A floor scrubber trails its drying unit on an arm hinged below the chassis. This part, one on each side of the arm, joins the hinge to the chassis.

- Datum: the hinge axis, level and across the machine.
- The chassis plate's steel underside lies 20 mm above the axis. It reaches 40 mm ahead of the axis and 46 mm behind.
- A stainless sleeve, 12 mm in diameter, is clamped to the arm and turns in this part. The arm's face and the sleeve's flange leave 10 mm between them.
- The arm swings about 9° up and follows the floor down.
- If the drying unit catches, the drive can pull with 500 N; allow all of it on one side, in any level direction.
- Wet with dirty water and detergent.
- 3,000 a year.

The hinge sits only 20 mm below the plate, so a flat lug welded on edge is enough. It is laser-cut from 8 mm S235, which welds to the chassis and is powder coated with it.

Eight millimetres in a 10 mm gap leaves 1 mm on each side, so coating and weld distortion do not jam the arm. The pivot is reamed to 12.1 mm for the 12 mm sleeve. The bore is plugged while the chassis is coated, since 0.08 mm of powder on its wall would leave only 11.94 mm, and its bare steel is greased before the sleeve goes in.

The plan widens from a rounded foot to 48 mm at the plate, for a long weld. The worst load is sideways: 500 N × 20 mm over a section of 48 × 8 mm gives 500 × 20 / 512 = 20 MPa, far below yield. About 10 mm of steel remains under the bore.

The model, in build123d:

```python
"""Squeegee lug."""

import math
from build123d import *

CUT = Mode.SUBTRACT
X, Y, Z = Vector(1, 0, 0), Vector(0, 1, 0), Vector(0, 0, 1)
PIVOT_BORE = 12.1
CASTER_AT = (178, 138, 100)
ARM_T = 8
SQUEEGEE_PIVOT = (180, 80)


def track(points, inset=0, closed=True):
    """Edges through corners (a, b, radius), moved to their left by inset."""
    spots, count, corners = [Vector(p[0], p[1]) for p in points], len(points), []
    for k, here in enumerate(spots):
        before = (here - spots[k - 1]).normalized() if closed or k else (spots[1] - here).normalized()
        after = (spots[(k + 1) % count] - here).normalized() if closed or k < count - 1 else before
        turn = math.atan2(before.cross(after).Z, before.dot(after))
        left = (Z.cross(before) + Z.cross(after)).normalized()
        here += left * inset / math.cos(turn / 2)
        radius = points[k][2] if len(points[k]) > 2 else 0
        radius = max(radius - math.copysign(1, turn) * inset, 0) if radius else 0
        reach, bulge = radius * abs(math.tan(turn / 2)), math.copysign(radius / math.cos(turn / 2) - radius, turn)
        corners.append((here - before * reach, here + left * bulge, here + after * reach))
    edges = []
    for k, (start, middle, end) in enumerate(corners):
        if (end - start).length > 1e-6:
            edges.append(Edge.make_three_point_arc(start, middle, end))
        if (closed or k < count - 1) and (corners[(k + 1) % count][0] - end).length > 1e-6:
            edges.append(Edge.make_line(end, corners[(k + 1) % count][0]))
    return Wire(edges)


def outline(points, inset=0):
    return Face(track(points, inset))


def prism(sketch, along, start, end, mode=Mode.ADD):
    """Extrudes a sketch drawn in (y, z), (x, z) or (x, y) along X, Y or Z."""
    plane = Plane.YZ if along == X else Plane.XZ if along == Y else Plane.XY
    face = outline(sketch) if isinstance(sketch, list) else sketch
    return extrude((plane * face).translate(along * start), amount=end - start, dir=along, mode=mode)


def rod(at, along, d, length, mode=Mode.ADD):
    return add(Solid.make_cylinder(d / 2, length, Plane(at, z_dir=along)), mode=mode)


def bore(at, along, d, depth):
    return rod(at, along, d, depth, CUT)


top = CASTER_AT[2] - SQUEEGEE_PIVOT[1]
with BuildPart() as part:
    prism([(-14, -16, 11), (14, -16, 11), (24, top), (-24, top)], Y, 0, ARM_T)
    bore((0, 0, 0), Y, PIVOT_BORE, ARM_T)

result = part.part
```
